Needed: the rotating shell of a geared hub motor in a spoked field-robot wheel, 40 a year. Axial positions are from the wheel's mid-plane.

- A steel ring gear, 184.09 mm outside with a knurl, sits from +11 to +25 mm and is pressed in from the + end. It brings up to 60 N·m.
- A cover closes each end. Its spigot, 185.94 mm in diameter with an O-ring, reaches from ±33 in to ±26 mm. Six M4 x 12 screws on a 97 mm radius pass its 4 mm rim.
- Inside, a rotor of 167 mm diameter turns from −22 to +9.5 mm relative to the shell.
- 36 spokes of 2 mm, 18 a side in nine pairs, run to a rim with its bed at 269 mm radius.
- Mud and rain outside, grease inside.
- Hands touch the outside when truing the wheel.

Everything here is concentric, so the shell is turned from 6061-T6 tube. It is 66 mm long, with a 202 mm body between and beyond its flanges.

The ring gear's seat is 184 mm, which leaves 0.09 mm of press and a 9 mm wall around it. At that radius 60 N·m is a 650 N pull, held by press and knurl. The O-ring bores are a step wider, at 186 mm, so the knurl passes without scoring the sealing face. Elsewhere the bore is 178 mm and clears the rotor by 5.5 mm all round. A waist of 188 mm outside takes weight out where nothing is fastened.

Two flanges, 4 mm thick, carry the spokes in 2.8 mm holes on a 109 mm radius. They are milled to nine rounded corners, one under each spoke pair, with 0.5 mm chamfers for the hands. The M4 threads are 10 mm deep; the screws use 8 mm.

CAD program (CadQuery, mm):

```python
"""Hub shell."""

import math
import cadquery as cq

EDGE_BREAK = 0.5
PAIRS, HOLE_R, HOLE_ANGLE = 9, 109, 3
FLANGE_Z, FLANGE_T = 26.5, 4
SPOKE_HOLE = 2.8
SHELL_D, SHELL_HALF, FLANGE_R = 202, 33, 117
COVER_SCREW_R = 97
COVER_SCREWS = 6
RING_D = 184
SHELL_BORE = 178
GEAR_Z = 11
GEAR_TOP = 25
SPIGOT_D = 186


def polar(radius, degrees):
    return radius * math.cos(math.radians(degrees)), radius * math.sin(math.radians(degrees))


def stepped(start, *steps, lead=0.5, bore=False):
    """The (r, z) line of a shaft or bore from z = start through steps of (diameter, end), with a lead-in on each open edge."""
    out, line = -1 if bore else 1, []
    for k, (d, end) in enumerate(steps):
        for z, way, other in ((start, 1, k - 1), (end, -1, k + 1)):
            drop = out * (d - steps[other][0]) / 2 if 0 <= other < len(steps) else math.inf
            c = min(lead, drop / 3)
            line += [(d / 2, z)] if drop <= 0 else [(d / 2, z + way * lead)] if drop < 0.1 else [(d / 2 - out * c, z), (d / 2, z + way * c)][::way]
        start = end
    return line


def half_section(line):
    """The section between the line and the axis, to be revolved about z; the line rises in z."""
    return cq.Workplane("XZ").polyline([*line, (0, line[-1][1]), (0, line[0][1])]).close()


SHELL_WAIST, SHELL_THREAD = 188, 10
SHELL_OUTSIDE = stepped(-SHELL_HALF, (SHELL_D, -17), (SHELL_WAIST, GEAR_Z - 6), (SHELL_D, SHELL_HALF), lead=0.3)
SHELL_INSIDE = stepped(-SHELL_HALF, (SPIGOT_D, -GEAR_TOP), (SHELL_BORE, GEAR_Z), (RING_D, GEAR_TOP), (SPIGOT_D, SHELL_HALF), lead=0.8, bore=True)
COVER_SCREW_AT = [polar(COVER_SCREW_R, 360 * (k + 0.5) / COVER_SCREWS) for k in range(COVER_SCREWS)]

# a pair of spoke holes at each corner of the flange
flange_holes = [polar(HOLE_R, k * 360 / PAIRS + turn * HOLE_ANGLE) for k in range(PAIRS) for turn in (1, -1)]
flange = (
    cq.Workplane("XY", origin=(0, 0, FLANGE_Z))
    .polygon(PAIRS, 2 * FLANGE_R)
    .extrude(FLANGE_T)
    .edges("|Z")
    .fillet(12)
    .faces("|Z")
    .edges()
    .chamfer(EDGE_BREAK)
    .faces(">Z")
    .workplane(origin=(0, 0, 0))
    .pushPoints(flange_holes)
    .hole(SPOKE_HOLE)
    .rotate((0, 0, 0), (0, 0, 1), 45 / PAIRS)
)

shell = (
    half_section(SHELL_OUTSIDE)
    .revolve(360, (0, 0), (0, 1))
    .union(flange)
    .union(flange.rotate((0, 0, 0), (1, 0, 0), 180))
    .cut(half_section(SHELL_INSIDE).revolve(360, (0, 0), (0, 1)))
)
for end in (">Z", "<Z"):
    for diameter, depth in ((4, SHELL_THREAD), (3.3, SHELL_THREAD + 2.5)):  # M4
        shell = shell.faces(end).workplane(origin=(0, 0, 0)).pushPoints(COVER_SCREW_AT).hole(diameter, depth)

result = shell
```
